The stator of a 460 V pump motor has 24 slots that open toward the rotor. This part closes one slot, and keeps its wires in and away from the iron. Radii are from the motor's axis.

- Slot: its floor at the open side lies at 33.2 mm radius, with a 2.2 mm wide mouth in the middle. The core is 40 mm long.
- A 0.25 mm liner covers the slot's flanks and round bottom, starts at 33.2 mm radius and stands 3 mm out of each end of the core. Inside it the slot is 4.64 mm wide at 33.2 mm radius, and widens by 0.26 mm per mm outward.
- Wires: 176 per slot, 0.475 mm in diameter. Their copper may fill at most half of the room left; the lined slot has 70 mm².
- At least 5 mm of creepage from wires to iron through the joint with the liner.
- Nothing may enter the 64 mm stator bore.
- It is pushed in endwise with the coils, then varnished.
- 72,000 a year.

The wires need a closed mouth and 5 mm of creepage through the joint with the liner, yet little of the slot can be given up. A flat strip would leave wires at its edges right beside the tooth tips. I therefore use a U of 0.25 mm polyester film, with its crown toward the rotor and its legs inside the liner.

The legs reach 38.6 mm radius. From there to the liner's edge at 33.2 mm the path along the film is 5.4 mm. The legs lean with the liner's flanks and lie flat on them, so the wires press the joint shut.

The crown has a 2.6 mm outside radius. It spans the mouth, bears on its two edges and stays 1 mm outside the stator bore.

Wires also fill the inside of the U. About 65 mm² is left for them, and 176 wires hold 31 mm² of copper, a fill of 0.48.

At 46 mm long, the wedge ends level with the liner and covers the core's sharp end edges. At 72,000 a year, a steel-rule die cuts the blanks, about 14 mm wide, which are then bent hot.

CAD program (build123d, mm):

```python
"""Slot wedge."""

from math import asin, cos, degrees, radians, sin
from build123d import *

CORE_H = 40
SLOTS = 24
SLOT_END = 42  # centre of the slot's round bottom
SLOT_R = 3.7
LINER_T = 0.25
LINER_CUFF = 3
WEDGE_X = 35.6  # centre of the U-shaped wedge, whose crown rests on the tooth tips
WEDGE_R = SLOT_R - LINER_T - (SLOT_END - WEDGE_X) * sin(radians(180 / SLOTS))
WEDGE_LAP = 3  # its legs lie inside the liner, for over 5 of creepage to the iron


def polar(r, angle):
    return r * cos(radians(angle)), r * sin(radians(angle))


def pear(outer, big, inner, small):
    """Two rounds on the x axis, by place and radius, and their tangents."""
    lean = degrees(asin((big - small) / (outer - inner)))
    (x0, y0), (x1, y1) = polar(big, 90 + lean), polar(small, 90 + lean)
    with BuildSketch() as s:
        with BuildLine():
            ThreePointArc((outer + x0, y0), (outer + big, 0), (outer + x0, -y0))
            ThreePointArc((inner + x1, y1), (inner - small, 0), (inner + x1, -y1))
            for side in (1, -1):
                Line((outer + x0, side * y0), (inner + x1, side * y1))
        make_face()
    return s.sketch


def lined_room(inset=0):
    """The room inside the liner, as far as the wedge's crown."""
    return pear(SLOT_END, SLOT_R - LINER_T - inset, WEDGE_X, WEDGE_R - inset)


def wedge_section():
    with BuildSketch() as s:
        add(lined_room())
        add(lined_room(LINER_T), mode=Mode.SUBTRACT)
        with Locations((WEDGE_X, 0)):
            Rectangle(2 * WEDGE_LAP, 2 * SLOT_R, mode=Mode.INTERSECT)
    return s.sketch


with BuildPart() as p:
    with BuildSketch(Plane.XY.offset(-LINER_CUFF)):
        add(wedge_section())
    extrude(amount=CORE_H + 2 * LINER_CUFF)

result = p.part
```
